The barrel is the backbone in the handle of a hand pipette. It carries the lower end and houses both plunger springs. Heights count up from its lower face, where the cylinder butts.

- Handle: a 2 mm plastic floor with a 13 mm hole, its top at 15.5. A 1.3 mm plate centred at 37.5 has a 14.6 mm round opening with two flats 12 apart. The handle is moulded in two halves, which close round the barrel; their seam runs through the axis, square to the flats.
- Coupling ring: M12 × 1, from below. It must tighten on the barrel itself and pinch the floor by only 0.04 mm.
- Below: a return spring 7.6 across. The push rod's 8 mm flange stops at 37.5; its 5.94 mm shank needs guiding.
- Above: a 12.3 mm catch bush standing at 43.5, a 12 mm spring, and a retainer, M13 × 0.5 by 5 long, seated at 62.5.

Ejector parts pass 7.6 mm from the axis. Loads: 30 N down from the thumb, and 10 N sideways 114.5 below the lower face. It is steamed at 121 °C. We need 20,000 a year.

Two springs, a rod guide and two threaded neighbours must share one axis, so I turn the barrel from 6061-T6 bar and anodise it. Aluminium also stands the steam.

An 8.5 mm bore from below ends at 37.5, and that face stops the push rod. A 6 mm guide, 6 long, follows, then a 12.5 mm bore for the catch bush and its spring. Guide and upper bore are cut in one chucking, which keeps them in line.

Outside, a 14.6 mm shoulder rests on the floor. Below it a 13 mm land, 1.96 long, fills the floor's hole. The ring tightens on this land, so the 2 mm floor is pinched by just 0.04. Two milled flats, 12 across and 2 high, key the barrel in the plate.

The thread relief is the weakest section, 10.6 across with an 8.5 bore. Ten newtons at the cone's end give 10 × 128 / 69 = 19 MPa there, far below yield.

CAD program (build123d, mm):

```python
"""Barrel. Return spring below, blow-out spring above, and the push rod's guide between them."""

from build123d import *

UP = (Align.CENTER, Align.CENTER, Align.MIN)
DOWN = (Align.CENTER, Align.CENTER, Align.MAX)
SHAFT_L = 77
TIP_SEAT = 7
TIP_L = 50
CONE_Z = TIP_L - TIP_SEAT  # the cone's end, from which the pipette's heights count
CYLINDER_Z = CONE_Z + SHAFT_L
CYLINDER_L = 37.5
UNION_D = 12
WELL_D = 8.5
HANDLE_Z = CONE_Z + 112
FLOOR_Z = 16
FLOOR_T = 2
SADDLE_Z = 40
BARREL_Z, BARREL_TOP, BARREL_D = CYLINDER_Z + CYLINDER_L, CONE_Z + 177, 14.6
REST_Z, SPRING_FLOOR_Z, STOP_BORE = CONE_Z + 152, CONE_Z + 158, 12.5
SHOULDER_Z = HANDLE_Z + FLOOR_Z + FLOOR_T
RELIEF_D, RELIEF_L = 10.6, 2
LAND_D, LAND_L = 13, FLOOR_T - 0.04  # the ring tightens on this land, metal to metal, and just pinches the floor
FLATS, FLAT_L, FLAT_Z = 12, 2, HANDLE_Z + SADDLE_Z  # they key the barrel in the saddle
RETAINER_D = 13
RETAINER_L = 5
ROD_D = 6


def revolved(*outline):
    """The solid of an outline of (radius, z) about the axis."""
    with BuildPart() as solid:
        with BuildSketch(Plane.XZ):
            Polygon(*outline, align=None)
        revolve(axis=Axis.Z)
    return solid.part


def groove(z, width, root):
    """The ring that a groove from z up takes away."""
    return revolved((root / 2, z), (10, z), (10, z + width), (root / 2, z + width))


shoulder, top = SHOULDER_Z - BARREL_Z, BARREL_TOP - BARREL_Z
with BuildPart() as barrel:
    Cylinder(UNION_D / 2, shoulder, align=UP)
    with Locations((0, 0, shoulder)):
        Cylinder(BARREL_D / 2, top - shoulder, align=UP)
        Cylinder(LAND_D / 2, LAND_L, align=DOWN)
    chamfer(barrel.edges().sort_by(Axis.Z)[0], 0.6)
    add(groove(shoulder - LAND_L - RELIEF_L, RELIEF_L, RELIEF_D), mode=Mode.SUBTRACT)
    with Locations((0, 0, FLAT_Z - BARREL_Z)), PolarLocations(FLATS / 2, 2):
        Box(BARREL_D, BARREL_D, FLAT_L, align=(Align.MIN, Align.CENTER, Align.CENTER), mode=Mode.SUBTRACT)
    Cylinder(WELL_D / 2, REST_Z - BARREL_Z, align=UP, mode=Mode.SUBTRACT)
    with Locations((0, 0, top)):
        CounterBoreHole(ROD_D / 2, STOP_BORE / 2, BARREL_TOP - SPRING_FLOOR_Z)
        Hole(RETAINER_D / 2, RETAINER_L + 1)

result = barrel.part
```
